- Seals the gap between a mower's housing and the motor cup that rises and sinks through it, 20 mm each way from the middle.
- Datum: the cup's axis, and the top of the round collar in the housing.
- Collar: bore 114 mm at the top and wider below, outside 120 mm. A ring clamps the seal on it and leaves a gap of 1.2 mm.
- Cup: 88 mm across at its bottom, about 90 mm higher up. The bottom is 55 mm below the datum in the middle position.
- A shield under the cup clamps the other end, also with a 1.2 mm gap, round a step 79 mm across.
- The seal must touch neither cup nor bore on the way, and must not pull on the lift.
- Wet clippings, water jets to IP55, sun at the edges.
- 10,000 a year.

The distance between the clamps runs from 35 to 75 mm, so the wall must fold, not stretch. Five folds alternate between inner radii of 47.5 and 54 mm. The folded part measures 75 mm along its wall and has to span 67 mm at the lowest position, so it never goes tight. Four folds would measure about 65 mm and be pulled taut.

The wall is 1.5 mm thick measured radially, but only about 0.9 mm square to its slanting flanks. With the cup raised, nine flanks share 27 mm, 3 mm each, so they don't pack solid. The folds then grow by well under 1 mm in radius. They start with 1.5 mm to the bore and about 3 mm to the cup, so they stay clear of both.

Both ends are flat lips, 1.5 mm thick. The 1.2 mm gaps squeeze them by 20 %, and no separate gasket is needed. EPDM stands water and weather, and is elastic enough to be blown off the mandrel, whose 108 mm folds leave by the wide top end and stretch the 95 mm necks by about 14 %.

The model, in build123d:

```python
"""Bellows, with the cup in its middle position. The top of the housing's collar, here called the turret, is at z = 135."""

from build123d import *

CUT_Z = 50
CUP_Z = CUT_Z + 30
TURRET_D = 114
TURRET_Z = 135
LIP_GAP = 1.2  # the bellows' lips, squeezed
BELLOWS_FOLDS = 5


def outline(points):
    """A flat face through (x, y) or (x, y, corner radius)."""
    face = Face(Wire.make_polygon([p[:2] for p in points]))
    for p in points:
        if len(p) > 2 and p[2]:
            face = face.fillet_2d(p[2], [face.vertices().sort_by_distance((*p[:2], 0))[0]])
    return face if face.normal_at().Z > 0 else -face


def turned(points):
    """A profile of (radius, z) or (radius, z, corner radius), revolved about z."""
    return Solid.revolve(Plane.XZ * outline(points), 360, Axis.Z)


def bellows_line(out):
    """One face of the bellows' wall, from the lip under the cup to the flange on the turret."""
    low, high = CUP_Z + 4, TURRET_Z - 4
    return [((47.5, 54)[k % 2] + out, low + k * (high - low) / (2 * BELLOWS_FOLDS - 1)) for k in range(2 * BELLOWS_FOLDS)]


lip, top = CUP_Z - LIP_GAP, TURRET_Z
with BuildPart() as bellows:
    outside = [(40, lip), (48.7, lip), *bellows_line(1.5), (55.5, top), (TURRET_D / 2 + 4, top), (TURRET_D / 2 + 4, top + 1.5)]
    add(turned(outside + [(54, top + 1.5), *bellows_line(0)[::-1], (47.3, lip + 1.5), (40, lip + 1.5)]))

result = bellows.part
```
